A 16 mm power cable has to be led along a moving rod of a robot arm, protected from knocks. Forty sets a year.

- The rod has a flat outer face. Positions are measured along it from the lower pivot; the upper pivot is at 1,220 mm.
- M6 threads, 16 mm deep, are at 300 and 1,000 mm.
- At the lower end the cable arrives in a hose of 30 mm outside diameter, which enters the channel by 10 mm.
- A rubber plug closes each end. It laps the outside by 56 mm, on all sides but the one against the rod, and stands out by 26 mm.
- Plugs included, stay at least 100 mm from each pivot's centre, where the cable bends.
- The rod swings at each move of the arm. Wood dust is present; keep the weight low.

Stock box section does this job with a saw and a drill. I use 6063-T6, 60 x 40 x 2 mm. Inside, 36 mm of height takes the 30 mm hose, and above an M6 screw head there are still 30 mm for the cable. The whole channel weighs about 0.85 kg.

The plugs decide the length. Each laps 56 mm and must leave the screw holes free, so the channel runs from 232 to 1,075 mm. That puts the plugs' inner edges at 288 and 1,019 mm, clear of both holes. The plugs' outer ends stay 206 and 119 mm from the pivots.

Each screw sits on the channel's floor through a 6.6 mm hole. Above it, an 11 mm hole in the outer wall lets head and key through. Clamping through both walls would squash the section. The two upper holes stay open, so some dust gets in, which the cable's jacket tolerates. The finish is a powder coat.

CAD program (build123d, mm):

```python
"""Cable channel. On the rear rod: X along it, z = 0 on its face."""

from build123d import *

CLEAR = {3: 3.4, 4: 4.5, 5: 5.5, 6: 6.6, 8: 9, 10: 11, 12: 13.5, 16: 17.5, 20: 22}
SINK = {6: 11, 8: 15, 10: 18, 12: 20, 16: 26, 20: 33}
CHANNEL = (60, 40, 2)
CHANNEL_FROM = 232
CHANNEL_TO = 1075
CHANNEL_SCREWS = (300, 1000)


def over(z):
    return Plane.XY.offset(z)


def on(plane, points):
    """Places on a face: on one that looks along Z the points are the piece's own x and y."""
    flip = -1 if plane.z_dir.Z < -0.99 else 1
    return Locations(*[plane.location * Pos(x, y * flip) for x, y, *_ in points])


class Cut(BasePartObject):
    """A round cut down from the face that it stands on."""

    def __init__(self, profile):
        super().__init__(Solid.revolve(Face(Wire.make_polygon([(r, 0, z) for r, z in profile])), 360, Axis.Z), mode=Mode.SUBTRACT)


def Bore(d, depth, lead=0, above=0):
    mouth = [(d / 2, -lead), (d / 2 + lead, 0)] if lead else [(d / 2, 0)]
    top = [(mouth[-1][0], above)] if above else []
    return Cut([(0, -depth), (d / 2, -depth), *mouth, *top, (0, above)] if lead or not above else [(0, -depth), (d / 2, -depth), *top, (0, above)])


width, height, wall = CHANNEL
with BuildPart() as channel:
    with BuildSketch(Plane.YZ.offset(CHANNEL_FROM)):
        with Locations((0, height / 2)):
            RectangleRounded(width, height, 4)
            RectangleRounded(width - 2 * wall, height - 2 * wall, 4 - wall, mode=Mode.SUBTRACT)
    extrude(amount=CHANNEL_TO - CHANNEL_FROM)
    with on(over(height), [(x, 0) for x in CHANNEL_SCREWS]):
        Bore(SINK[6], 2 * wall)
        Bore(CLEAR[6], height)

result = channel.part
```
